Two push links steer a tracked carrier. Each has an eye with a 20.2 mm bore, 10 mm thick, which must pivot under a horizontal steel arm. The arm offers one tapped M12 hole per link. Welding tolerances leave each link slightly long or short, so please make the pivot adjustable by 1.5 mm either way along the link, with a spanner from below and without shims.

The eye needs a little vertical freedom and must not be clamped. A link can push with 5.4 kN before its overload spring yields. The joint turns about 25 degrees each way, in damp and dust. Quantity: 60 a year.

An eccentric bush gives both the pivot and the adjustment. Its round part is 20 mm in diameter, and its 12.2 mm bolt hole is drilled 1.5 mm off centre. Turning it moves the eye through a range of 3 mm; tightening the M12 bolt fixes the setting.

The round part is 12 mm long against the eye's 10, so the bolt clamps the bush to the arm and the eye keeps 2 mm of float. Below it a hexagon, 24 mm across flats and 5 high, takes the spanner and keeps the eye from dropping off.

Bearing pressure is 5.4 kN / (20 × 10) = 27 MPa. The thinnest wall is 3.9 - 1.5 = 2.4 mm, so I choose C45. Turning from hexagon bar leaves the flats ready made; the hole is drilled in a jig. Zinc plating keeps off rust.

The part in CadQuery (millimetres):

```python
"""Link bush, drawn upside down: z = 0 is the face that bears on the arm, and z runs down to the hexagon."""

import math
import cadquery as cq

LINK_BUSH_D = 20
LINK_BUSH_L = 12
ECCENTRIC, LINK_BUSH_FLATS, LINK_BUSH_HEAD = 1.5, 24, 5  # turning a bush by its hexagon sets the free play of its link
LINK_BUSH_HOLE = 12.2

bush = (
    cq.Workplane("XY")
    .circle(LINK_BUSH_D / 2)
    .extrude(LINK_BUSH_L)
    .faces(">Z")
    .workplane(origin=(0, 0, 0))
    .polygon(6, LINK_BUSH_FLATS / math.cos(math.radians(30)))
    .extrude(LINK_BUSH_HEAD)
    .faces(">Z")
    .workplane(origin=(ECCENTRIC, 0, 0))
    .hole(LINK_BUSH_HOLE)
)

result = bush
```
